To brace itself in a sewer shaft, a robot swings out four legs, each built on two parallel plates 64 mm apart; that makes 1,200 plates a year. With the leg folded and the hip axis as datum, a cylinder's pin lies 45 mm outward and 50 mm down, and the roller's axle 65 mm outward and 347 mm down. All three pins are 10 mm. The cylinder pushes with 563 N, which gives up to 38 N m about the hip, shared by both plates. A thin cover is held by M4 screws at (21, -33), (36, -157) and (53, -287) mm, outward and up; its front lies 89 mm outward. The body's top plate is 23 mm above the hip and, where the leg's plates pass it, ends 2 mm inward of the hip axis; the leg swings outward through 70°. Everything is wet with sewage, and every gram hangs on a rope.

The plate has to be light, flat and proof against sewage. I rout it from 5 mm phenolic laminate, which does not rust and needs no coating.

The outline joins the three pins. Its top edge is 15 mm above the hip, 8 mm under the top plate, and the corners there are rounded by 14 mm to help it turn. From there the edge slopes down and outward, and at 70° it still passes the top plate's rim by 2.9 mm. Each pin hole is 10.05 mm. The cylinder's 563 N on two plates gives 563 / (2 x 10 x 5) = 5.6 MPa in the holes.

Bending is mild as well. Half of 38 N m, at the section through the window's upper end, gives under 6 MPa. That leaves material to spare, so a long window is cut out between cylinder pin and roller, where the cover hides it.

Threads would tear out of laminate. The cover's three holes are therefore 5.6 mm, for pressed-in M4 inserts. The shape is flat and has no hand, so one routed plate serves both sides of each leg.

The part in FreeCAD (millimetres):

```python
"""Leg plate."""

import math

import FreeCAD as App
import Part
from FreeCAD import Vector

INSERT = (4, 8, 1, 5.6)  # thread, flange, its thickness, body

PIN = 10
PIN_FIT = 0.05
HIP = (90, 935)
LEG_PIN = (135, 885)
ROLLER_AT = (155, 588)
LEG_T = 5
COVER_SCREWS = ((111, 902), (126, 778), (143, 648))
LEG_WINDOW = ((127, 858), (158, 858), (159, 676), (146, 676))  # under the cover


def outline(points, radius=0):
    """A polygon with rounded corners; a third number is that corner's own radius."""
    corners = [Vector(p[0], p[1], 0) for p in points]
    arcs = []
    for i, corner in enumerate(corners):
        r = points[i][2] if len(points[i]) > 2 else radius
        back = (corners[i - 1] - corner).normalize()
        ahead = (corners[(i + 1) % len(corners)] - corner).normalize()
        half = back.getAngle(ahead) / 2
        reach = r / math.tan(half)
        middle = (back + ahead).normalize() * (r / math.sin(half) - r)
        arcs.append((corner + back * reach, corner + middle, corner + ahead * reach))
    edges = []
    for i, (start, middle, end) in enumerate(arcs):
        edges.append(Part.LineSegment(arcs[i - 1][2], start).toShape())
        edges.append(Part.Arc(start, middle, end).toShape())
    return Part.Face(Part.Wire(edges))


def holes(places, d, depth):
    """Holes through a sheet at these places."""
    return [Part.makeCylinder(d / 2, depth, Vector(p[0], p[1], 0)) for p in places]


def less(points, origin):
    return [(p[0] - origin[0], p[1] - origin[1], *p[2:]) for p in points]


def plate(points, t, radius=2):
    return outline(points, radius).extrude(Vector(0, 0, t))


leg = plate(less([(74, 950, 14), (100, 950, 14), (170, 892, 20), (172, 660, 40), (172, 572, 14), (141, 572, 14)], HIP), LEG_T)
cuts = holes(less([HIP, LEG_PIN, ROLLER_AT], HIP), PIN + PIN_FIT, LEG_T)
cuts += holes(less(COVER_SCREWS, HIP), INSERT[3], LEG_T)
cuts.append(plate(less(LEG_WINDOW, HIP), LEG_T, 6))

result = leg.cut(cuts)
Part.show(result)
```
